A mains rectifier module needs its front: air inlet, pull handle and lamp window. In mm from the case's front edge, its middle and a level 0.5 below its underside; x across, y back, z up.
- Room: 43.5 wide, z 0 to 88.9, 22 forward.
- Case sides: 0.8 sheets, inner faces at x ±20.45, with windows 1.7 x 13.5 at y 2.6, z 10.5 and 77. One side is fitted afterwards.
- Fan: 40 frame, bore 38, face at y 3.2, centre z 65.5, holes on a 32 square.
- Trim shell: 1.2 thick, z 11 to 86, radius 115 outside, crown y -7, rear edge y -1.2.
- Three clear pins, diameter 2, at x -9, z 24.7, 19.6 and 14.5; shoulders at y -3.5, tips at -6.5.
- Lock screw: z 4.3, shank 4.5; head 6.2, underside y -10.8; ring 7, front y -2. It must stop after 5.5 forward.
- Two fingers pull with 80 N.
- Must resist flame.
- 40,000 a year.

Frame, grille and handle are one injection moulding in PC-ABS V0, cored from behind to keep walls thin. The handle projects 19 mm. Hollows in its top, from 13.5 mm off the middle outward, give the fingers an edge to pull on.

Four lugs, 13 mm high, enter the side windows; the side fitted last traps them. The pull acts at about z 7, below the lower pair, so those take about 42 N each. Their arms are 1.25 mm thick: 42 / 16.3 in tension plus 42 x 0.93 / 3.4 in bending gives 14 MPa, against roughly 50 MPa for the material. Slides form hollows and lugs.

A web from y -10.3 to -7.5 surrounds the lock screw. It stays 0.5 mm clear of the locked head and stops the ring after 5.5 mm.

The grille has four V-shaped ribs and two rings, 1.2 mm thick, inside a 38 mm rim. Two bosses take the fan's screws, and collars carry the three pins through the shell.

The part in FreeCAD (millimetres):

```python
"""Bezel. Frame, grille and handle in one moulding."""

import math
import FreeCAD as App
import Part
from FreeCAD import Vector

WIDTH = 42.5
HEIGHT = 88.9
STEP = 90
SHEET = 0.8
SIDE = WIDTH / 2
INNER = SIDE - SHEET
WINDOW, WINDOW_Y = (1.7, 13.5), 2.6
WINDOWS = [(WINDOW_Y, 10.5), (WINDOW_Y, 77)]  # (y, z)
FRONT_WIDTH, CROWN, BOW_R, CORNER, DRAFT, WALL = 43, -7, 115, 0.5, 1, 1.5
FACE, FACE_BACK, FACE_Z, GLUE, SEAM = 1.2, -1.2, (11, 86), 0.05, 0.2
SEAT = CROWN + FACE + GLUE
HOLLOW_WIDTH, HOLLOW_Z = 38.2, (2.3, 87.2)
HANDLE_CROWN, HANDLE_BOTTOM, HANDLE_TOP, HANDLE_CORNER = -19, 0.8, 9.7, 2
GRIP_X, GRIP_Z, GRIP_FRONT, GRIP_SLANT, GRIP_R = 13.5, 6.8, -14.5, 0.8, 2
ARM, LUG_LEAD, LUG_PLAY, PLAY = 1.25, 0.4, 0.25, 0.1
ARM_X, LUG_Y = INNER - PLAY, (WINDOW_Y - WINDOW[0] / 2, WINDOW_Y + WINDOW[0] / 2 - LUG_PLAY)
LUG_SPANS = [(z - WINDOW[1] / 2 + LUG_PLAY, z + WINDOW[1] / 2 - LUG_PLAY) for _, z in WINDOWS]
FAN_Z, GRILLE_R, RIM, THROAT_Y = 65.5, 19, 1, (-4.5, -3)
DOME_R, DOME_CROWN, RIB, RIB_DEPTH, RIB_OFFSET, RIB_BEND = 37, -11, 1.2, 2.8, 3.1, 6.5
RINGS = [(6.2, -10.5), (14.5, -7.2)]  # (radius, y of its front)
UNDER_RIB = 34  # angle of a seam that a rib covers
LAMP_X = -9
LAMP_D = 3.5
COLLAR_Y = -6.4
PIPE_D = 2.2
LAMPS = [24.7 - 5.08 * i for i in range(3)]  # alarm, warning, power
PIPE_SEAT = -3.5
CHANNEL = 3.8
LOCK_Z, LOCK_BORE, LOCK_BOSS = 4.3, 6.6, 8.6
LOCK_SHANK = 99.2
LOCK_Y = STEP - 2 * SHEET - LOCK_SHANK
LOCK_SEAT, LOCK_STOP = LOCK_Y + 0.5, -7.5  # the bezel's web between head and clip
LOCK_HOLE = 4.8
CLIP_ROOM = 7.8
FAN_Y = LUG_Y[1]
FAN_HOLES = 32
FAN_BORE = 38
FAN_SCREWS = [(s * FAN_HOLES / 2, FAN_Z - s * FAN_HOLES / 2) for s in (1, -1)]  # (x, z)
PILOT_HOLE = 2.4
FAN_BOSS = 7
DUCT = 1.1

Y_AXIS = Vector(0, 1, 0)


def polygon(points, z=0):
    """A flat face with these (x, y) corners at height z."""
    corners = [Vector(x, y, z) for x, y in points]
    return Part.Face(Part.makePolygon(corners + corners[:1]))


def turned(points, x, z, seam=0, angle=360):
    """A (radius, y) profile turned about the line along y through (x, z), starting at the seam's angle."""
    solid = polygon(points).revolve(Vector(), Y_AXIS, angle)
    return solid.rotated(Vector(), Y_AXIS, seam).translated(Vector(x, 0, z))


def peg(x, z, radius, back, front, draft=0, seam=0):
    """A round peg along y; the radius holds at its back."""
    end = radius - (back - front) * math.tan(math.radians(draft))
    return turned([(0, back), (radius, back), (end, front), (0, front)], x, z, seam)


def slot(x, z, radius, back, front, draft):
    """An upright slot along y, its end centres at the two heights z; the radius holds at its back."""
    end = radius - (back - front) * math.tan(math.radians(draft))
    half = [(0, back), (radius, back), (end, front), (0, front)]
    middle = polygon(
        [(x - radius, back), (x + radius, back), (x + end, front), (x - end, front)], z[0]
    ).extrude(Vector(0, 0, z[1] - z[0]))
    lower = turned(half, x, z[0], 0, 180)
    upper = turned(half, x, z[1], 180, 180)
    return middle.fuse([lower, upper])


def block(width, z, start, end):
    """A drafted block along y that narrows from start to end."""
    inset = abs(end - start) * math.tan(math.radians(DRAFT))
    (y1, in1), (y2, in2) = sorted([(start, 0), (end, inset)])
    side = width / 2
    return Part.makeWedge(
        in1 - side, y1, z[0] + in1, z[0] + in2, in2 - side,
        side - in1, y2, z[1] - in1, z[1] - in2, side - in2,
    )


def uprights(shape):
    """The edges parallel to z."""
    found = []
    for edge in shape.Edges:
        ends = [v.Point for v in edge.Vertexes]
        if len(ends) == 2 and math.hypot(ends[0].x - ends[1].x, ends[0].y - ends[1].y) < 1e-5:
            found.append(edge)
    return found


def bow(crown, radius=BOW_R):
    """All that lies behind a bowed front when its crown is at this y."""
    return Part.makeCylinder(radius, 4 * HEIGHT, Vector(0, crown + radius, -2 * HEIGHT))


def bowed(width, z, crown, radius=BOW_R, corner=CORNER):
    """A drafted block from y = 0 to a bowed front, with its two upright corners rounded."""
    solid = block(width, z, 0, crown - 1).common(bow(crown, radius))
    return solid.makeFillet(corner, [e for e in uprights(solid) if e.CenterOfMass.y < crown / 2])


def dome(crown):
    """All that lies behind the grille's dome when its crown is at this y."""
    return Part.makeSphere(DOME_R, Vector(0, crown + DOME_R, FAN_Z))


def grille():
    """Four V-shaped ribs and two rings, with rounded fronts."""
    apex, reach = FAN_Z + RIB_OFFSET * math.sqrt(2), GRILLE_R
    half = RIB / math.sqrt(2)  # half the rib's width, measured along z
    centre = apex + RIB_BEND * math.sqrt(2)
    edges = []
    # The bend's outer side, then its inner side
    for radius, end in [(RIB_BEND + RIB / 2, apex + reach - half), (RIB_BEND - RIB / 2, apex + reach + half)]:
        t = radius / math.sqrt(2)
        left, right = Vector(-t, 0, centre - t), Vector(t, 0, centre - t)
        edges += [
            Part.LineSegment(Vector(-reach, 0, end), left).toShape(),
            Part.Arc(left, Vector(0, 0, centre - radius), right).toShape(),
            Part.LineSegment(right, Vector(reach, 0, end)).toShape(),
        ]
    for x in (-reach, reach):
        edges.append(
            Part.LineSegment(Vector(x, 0, apex + reach - half), Vector(x, 0, apex + reach + half)).toShape()
        )
    outline = Part.Wire(Part.sortEdges(edges)[0])
    rib = Part.Face(outline).extrude(Vector(0, DOME_CROWN, 0))
    rib = rib.common(dome(DOME_CROWN))
    front_face = [f for f in rib.Faces if isinstance(f.Surface, Part.Sphere)][0]
    rib = rib.makeFillet(RIB / 3, [e for e in front_face.Edges if e.Length > 2 * RIB])

    rings = []
    for radius, front in RINGS:
        inside, outside = radius - RIB / 2, radius + RIB / 2
        ring = turned([(inside, front), (outside, front), (outside, 0), (inside, 0)], 0, FAN_Z, UNDER_RIB)
        front_face = min(ring.Faces, key=lambda f: f.CenterOfMass.y)
        rings.append(ring.makeFillet(RIB * 0.4, front_face.Edges))
    ribs = rings[0].fuse(rings[1])
    for i in range(4):
        ribs = ribs.fuse(rib.rotated(Vector(0, 0, FAN_Z), Y_AXIS, 90 * i))
    bore = peg(0, FAN_Z, GRILLE_R - RIM / 2, 0, DOME_CROWN)
    return ribs.cut(dome(DOME_CROWN + RIB_DEPTH)).common(bore)


def grip():
    """The finger hollow at the handle's right side."""
    out = FRONT_WIDTH
    hollow = polygon([
        (GRIP_X, 0),
        (GRIP_X, GRIP_FRONT),
        (out, GRIP_FRONT - GRIP_SLANT * (out - GRIP_X) / (SIDE - GRIP_X)),
        (out, 0),
    ], GRIP_Z - 1).extrude(Vector(0, 0, HANDLE_TOP - GRIP_Z + 1))
    hollow = hollow.cut(bow(CROWN))
    hollow = hollow.makeFillet(GRIP_R, [e for e in uprights(hollow) if e.CenterOfMass.x < GRIP_X + 1])
    above = Part.makeBox(4 * out, 4 * out, HANDLE_TOP, Vector(-2 * out, -2 * out, 0))
    above = above.rotated(Vector(), Y_AXIS, DRAFT).translated(Vector(SIDE, 0, GRIP_Z))
    return hollow.common(above)


def hollows():
    """Panel and handle are cored from behind"""
    handle = ((HOLLOW_WIDTH, GRIP_Z - WALL), (2 * (GRIP_X - WALL), HANDLE_TOP - WALL))
    return [bowed(HOLLOW_WIDTH, HOLLOW_Z, SEAT + WALL)] + [
        bowed(width, (HOLLOW_Z[0], top), HANDLE_CROWN + WALL) for width, top in handle
    ]


def clip_room():
    """Open below, for the lock screw's clip"""
    return slot(0, (-LOCK_Z, LOCK_Z), CLIP_ROOM / 2, 0, LOCK_STOP, DRAFT)


bezel = bowed(FRONT_WIDTH, (HANDLE_BOTTOM, HANDLE_TOP), HANDLE_CROWN, corner=HANDLE_CORNER)
bezel = bezel.fuse(block(FRONT_WIDTH, (GRIP_Z, HEIGHT), 0, FACE_BACK))
bezel = bezel.fuse(bowed(FRONT_WIDTH, (0, FACE_Z[0] - SEAM), CROWN))
bezel = bezel.fuse(bowed(FRONT_WIDTH, (FACE_Z[1] + SEAM, HEIGHT), CROWN))
bezel = bezel.fuse(
    bowed(FRONT_WIDTH - 2 * (FACE + GLUE), (FACE_Z[0] - 1, FACE_Z[1] + 1), SEAT, radius=BOW_R - FACE - GLUE)
)
right_grip = grip()
bezel = bezel.cut(right_grip).cut(right_grip.mirror(Vector(), Vector(1, 0, 0)))
for hollow in hollows():
    bezel = bezel.cut(hollow)

# Tunnel for the lock screw
bezel = bezel.fuse(
    block(CLIP_ROOM + 2 * WALL, (HANDLE_BOTTOM + WALL / 2, HANDLE_TOP - WALL / 2), HANDLE_CROWN + 1, 0)
)
bezel = bezel.fuse(
    peg(0, LOCK_Z, LOCK_BOSS / 2, LOCK_STOP, HANDLE_CROWN - 1, DRAFT / 2).common(bow(HANDLE_CROWN))
)
bezel = bezel.cut(peg(0, LOCK_Z, LOCK_BORE / 2, LOCK_SEAT, HANDLE_CROWN - 1, -DRAFT / 2))
bezel = bezel.cut(clip_room())

# Duct, fan bosses and the light pipe's seat
# The seams of duct and bosses lie inside one another
duct = peg(0, FAN_Z, FAN_BORE / 2 + DUCT, FAN_Y, SEAT, -DRAFT, seam=45)
bosses = [
    peg(x, z, FAN_BOSS / 2, FAN_Y, SEAT, -DRAFT, seam)
    for (x, z), seam in zip(FAN_SCREWS, (225, 45))
]
pipe_seat = slot(LAMP_X, (LAMPS[2], LAMPS[0]), CHANNEL / 2, PIPE_SEAT, SEAT, -DRAFT)
bezel = bezel.fuse(duct.fuse(bosses).fuse(pipe_seat).common(bow(SEAT + WALL / 2)))

# The lamps' collars and the grille's rim stand through the face
bezel = bezel.fuse([peg(LAMP_X, z, LAMP_D / 2, COLLAR_Y + WALL, COLLAR_Y) for z in LAMPS])
bezel = bezel.fuse(peg(0, FAN_Z, GRILLE_R, FACE_BACK, FACE_BACK + CROWN).common(bow(CROWN)))
throat = GRILLE_R - RIM
bezel = bezel.cut(
    turned([
        (0, CROWN - 1),
        (throat + PLAY, CROWN - 1),
        (throat + PLAY, CROWN),
        *[(throat, y) for y in THROAT_Y],
        (FAN_BORE / 2, FAN_Y),
        (0, FAN_Y),
    ], 0, FAN_Z, UNDER_RIB)
)
bezel = bezel.fuse(grille())

# Four lugs wedge into the windows of the side sheets and draw the bezel against the case
heel, (front, back) = ARM_X - ARM, LUG_Y
for low, high in LUG_SPANS:
    lug = polygon([
        (heel, 0),
        (ARM_X, 0),
        (ARM_X, front),
        (SIDE - LUG_LEAD, front),
        (SIDE, front + LUG_LEAD),
        (SIDE, back),
        (heel, back),
    ], low).extrude(Vector(0, 0, high - low))
    bezel = bezel.fuse(lug).fuse(lug.mirror(Vector(), Vector(1, 0, 0)))

for x, z in FAN_SCREWS:
    bezel = bezel.cut(peg(x, z, PILOT_HOLE / 2, FAN_Y, SEAT))
for z in LAMPS:
    bezel = bezel.cut(peg(LAMP_X, z, PIPE_D / 2, 0, LOCK_Y))
bezel = bezel.cut(peg(0, LOCK_Z, LOCK_HOLE / 2, 0, LOCK_Y))

result = bezel.removeSplitter()
Part.show(result)
```
